Passes a fingertip's press through a drone's roof to a switch on the board below. Heights count from the top of the switch's plunger at rest.
- Switch: 3.5 mm round plunger, 0.25 mm of travel.
- Roof: its outer skin is about 12.3 mm up and falls toward the tail by some 13 degrees. The button's top must continue that surface.
- Hole in the roof: 8.6 mm, ending below in a flat ring 10.4 mm across, at 8.8 mm.
- A keyway 1.6 mm wide and 1.8 mm high runs forward from the hole, in that ring.
- It goes in from below before the roof is closed, and must neither fall out nor hold the switch down when parts vary.
- It shows the power symbol. 200,000 a year.

Since the roof slopes, the button fits only one way round. A key 1.2 mm wide on its front runs in the roof's keyway and stops it turning.

It is an ABS injection moulding, hollow with 1.1 mm walls so that the visible top doesn't sink. The body is about 8.2 mm across in the 8.6 mm hole, free enough not to bind.

A 10.2 mm flange under the roof's ring keeps it captive. At rest the flange hangs 0.35 mm below the ring. That float is deliberate: if the roof sits a little low, it takes up the gap before it can press the switch.

A central post, 2 mm across at its tip, reaches down to the plunger, so the press lands in the middle. A solid post would be 2.2 mm thick where it meets the 1.1 mm top, twice the wall, and the top would sink there, in the middle of the symbol. So the post is a cross of two ribs, each only 0.65 mm thick at the root, six tenths of the wall, and 0.4 mm at the tip. An ejector pin at the tip lets the air out of these 11 mm deep ribs, so that they fill. The power symbol is a groove 0.6 mm wide and 0.2 mm deep, moulded in, so it needs no printing.

The model, in FreeCAD:

```python
"""Power button, about its own axis; its top is the roof's outer skin. z counts from the drone's feet, so the plunger's top at rest is at z = 35.2; -y is forward."""

import FreeCAD as App
import Part
from FreeCAD import Vector
from math import cos, exp, hypot, radians, sin, sqrt, tan

ABS_WALL = 1.1
DRAFT = 1.0
DEEP_DRAFT = 0.6
ROTOR_X, ROTOR_Y = 44.5, 30.5
THROAT_R = 25.6
BELL_R, BELL_Z = 4.8, 30.6
HULL = [(-64, 54.8, 12.2, 53.0, 14.8, 0), (-52, 55.6, 12.2, 53.7, 15.5, 0), (-40, 55.8, 12.3, 53.8, 16.7, 0.6), (-26, 55.5, 12.6, 53.3, 17.4, 0.6),
        (-13, 54.6, 12.8, 52.2, 17.5, 0.6), (2, 52.6, 12.9, 50.4, 17.5, 0.8), (16, 49.9, 12.8, 47.9, 17.4, 1.0), (30, 46.7, 12.5, 44.8, 17.2, 1.0),
        (42, 43.6, 12.0, 41.9, 16.2, 1.6), (52, 40.8, 11.2, 39.3, 14.3, 2.4), (58, 39.0, 10.6, 37.7, 13.0, 2.6)]
SADDLE_REACH, SADDLE_SPREAD = 12.5, 11.5  # the blend from the fuselage's side out between the ducts
SKIRT_Z = 28.0
BUTTON_Y, BUTTON_D = 26.5, 8.2
BUTTON_RING_R, BUTTON_GROOVE = 2.3, (0.6, 0.2)  # the groove's width and depth
BUTTON_SEAT_Z = 44.0
BUTTON_FLOAT = 0.35
SWITCH_H = 4.3
BOARD_Z, BOARD_T = 30.1, 0.8
BOARD_TOP = BOARD_Z + BOARD_T


def lean(height, angle=DRAFT):
    return height * tan(radians(angle))


def smooth(rows, at):
    """The row at that place, on a smooth curve through the given rows that never overshoots them."""
    rates = [[(v - u) / (b[0] - a[0]) for u, v in zip(a, b)] for a, b in zip(rows, rows[1:])]
    slopes = [rates[0], *([2 * p * q / (p + q) if p * q > 0 else 0 for p, q in zip(a, b)] for a, b in zip(rates, rates[1:])), rates[-1]]
    k = min(max(sum(r[0] <= at for r in rows) - 1, 0), len(rows) - 2)
    step = rows[k + 1][0] - rows[k][0]
    t = (at - rows[k][0]) / step
    return [(1 + 2 * t) * (1 - t) ** 2 * a + t * (1 - t) ** 2 * step * p + t * t * (3 - 2 * t) * b + t * t * (t - 1) * step * q
            for a, b, p, q in zip(rows[k], rows[k + 1], slopes[k], slopes[k + 1])]


def steps(first, last, count):
    return [first + (last - first) * k / (count - 1) for k in range(count)]


def post(d, foot, tip, draft=DEEP_DRAFT):
    """A round boss or core pin on the z axis, d across at its tip and wider toward its foot."""
    return Part.makeCone(d / 2 + lean(tip - foot, draft), d / 2, tip - foot, Vector(0, 0, foot))


def block(x0, x1, y0, y1, foot, tip, draft):
    """A box with these sides at its foot, which narrows by the draft toward its tip."""
    wires = []
    for z, d in ((foot, 0), (tip, lean(tip - foot, draft))):
        wires.append(Part.makePolygon([Vector(x0 + d, y0 + d, z), Vector(x1 - d, y0 + d, z), Vector(x1 - d, y1 - d, z),
                                       Vector(x0 + d, y1 - d, z), Vector(x0 + d, y0 + d, z)]))
    return Part.makeLoft(wires, True, True)


def lip_z(x, y):
    """The height of the ducts' lips at this place."""
    short = max(THROAT_R + BELL_R - hypot(x - ROTOR_X, abs(y) - ROTOR_Y), 0)
    return BELL_Z + sqrt(BELL_R**2 - short**2)


def hull_points(y):
    """The fuselage's half section: the crown, the crease, then down the side and out until it dips into the lips."""
    _, crown, crease_x, crease_z, side_x, flare = smooth(HULL, y)
    flare += SADDLE_REACH * exp(-((y / SADDLE_SPREAD) ** 2))
    hem = lip_z(side_x + flare, y) - 0.55
    points = [Vector(0, y, crown)]
    for down, out in ((0, 0), (0.3, 0), (0.56, 0.03), (0.77, 0.17), (0.91, 0.48), (1, 1)):
        x = crease_x + (side_x - crease_x) * (1.75 * down - 0.75 * down**2) + flare * out
        points.append(Vector(x, y, crease_z + (hem - crease_z) * down))
    return points


def spline(points):
    curve = Part.BSplineCurve()
    curve.interpolate(Points=points, Parameters=[float(k) for k in range(len(points))])
    return curve.toShape()


def hull_section(y, inset):
    points, ahead, behind = hull_points(y), hull_points(y - 0.5), hull_points(y + 0.5)

    def inward(k, along):
        """The step in the section's plane that leaves a wall of one unit there."""
        flat, true = Vector(along.z, 0, -along.x), along.cross(behind[k] - ahead[k])
        flat.normalize()
        true.normalize()
        return flat * (1 / abs(flat.dot(true)))

    last = len(points) - 1
    ways = [inward(0, Vector(1, 0, 0)), None, *(inward(k, points[min(k + 1, last)] - points[k - 1]) for k in range(2, last + 1))]
    top = inward(1, Vector(points[1].x, 0, 2 * (points[1].z - points[0].z)))
    side = inward(1, points[2] - points[1])
    ways[1] = (top + side) * (1 / (1 + top.dot(side) / (top.Length * side.Length)))
    crown, *right = [p + way * inset for p, way in zip(points, ways)]
    skirt = Vector(right[-1].x + lean(right[-1].z - SKIRT_Z), y, SKIRT_Z)
    flip = lambda p: Vector(-p.x, p.y, p.z)
    return Part.Wire([spline([flip(right[0]), crown, right[0]]), spline(right),
                      Part.makeLine(right[-1], skirt), Part.makeLine(skirt, flip(skirt)), Part.makeLine(flip(skirt), flip(right[-1])),
                      spline([flip(p) for p in reversed(right)])])


def hull(inset=0.0):
    """The fuselage above the ducts, with the button's axis at x = y = 0; with an inset, the room inside it."""
    sections = [hull_section(y, inset) for y in steps(HULL[0][0], HULL[-1][0], 36)]
    return Part.makeLoft(sections, True, False, False, 8).translated(Vector(0, -BUTTON_Y, 0))


seat, tip = BUTTON_SEAT_Z - BUTTON_FLOAT, BOARD_TOP + SWITCH_H
button = post(BUTTON_D - 0.1, seat, 52).common(hull())
button = button.fuse(post(BUTTON_D + 2, seat - ABS_WALL, seat))
button = button.fuse(Part.makeBox(1.2, BUTTON_D / 2 + 0.7, 1.5, Vector(-0.6, -BUTTON_D / 2 - 0.7, seat)))
button = button.removeSplitter()
button = button.cut(post(BUTTON_D - 2 * ABS_WALL - 0.1, seat - 2, 52).common(hull(ABS_WALL)))

# the central post: a cross of two ribs, thin at the root so that the top doesn't sink
for x, y in ((1.0, 0.2), (0.2, 1.0)):
    button = button.fuse(block(-x, x, -y, y, tip, smooth(HULL, BUTTON_Y)[1] - ABS_WALL / 2, -DEEP_DRAFT))
button = button.removeSplitter()


# a groove in its top: an open ring, and a stroke through the gap
def polar(r, angle):
    return Vector(r * cos(radians(angle)), r * sin(radians(angle)), seat)


half = BUTTON_GROOVE[0] / 2
inner, outer = BUTTON_RING_R - half, BUTTON_RING_R + half
start, end = 120, 420
start_cap = polar(BUTTON_RING_R, start) + Vector(sin(radians(start)), -cos(radians(start)), 0) * half
end_cap = polar(BUTTON_RING_R, end) + Vector(-sin(radians(end)), cos(radians(end)), 0) * half
ring = Part.Wire([
    Part.Arc(polar(outer, start), polar(outer, 270), polar(outer, end)).toShape(),
    Part.Arc(polar(outer, end), end_cap, polar(inner, end)).toShape(),
    Part.Arc(polar(inner, end), polar(inner, 270), polar(inner, start)).toShape(),
    Part.Arc(polar(inner, start), start_cap, polar(outer, start)).toShape(),
])

low, high = BUTTON_RING_R * 0.1, BUTTON_RING_R * 1.1
stroke = Part.Wire([
    Part.makeLine(Vector(half, low, seat), Vector(half, high, seat)),
    Part.Arc(Vector(half, high, seat), Vector(0, high + half, seat), Vector(-half, high, seat)).toShape(),
    Part.makeLine(Vector(-half, high, seat), Vector(-half, low, seat)),
    Part.Arc(Vector(-half, low, seat), Vector(0, low - half, seat), Vector(half, low, seat)).toShape(),
])

room = hull(BUTTON_GROOVE[1])
for outline in (ring, stroke):
    button = button.cut(Part.Face(outline).extrude(Vector(0, 0, 8)).cut(room))

result = button
Part.show(result)
```
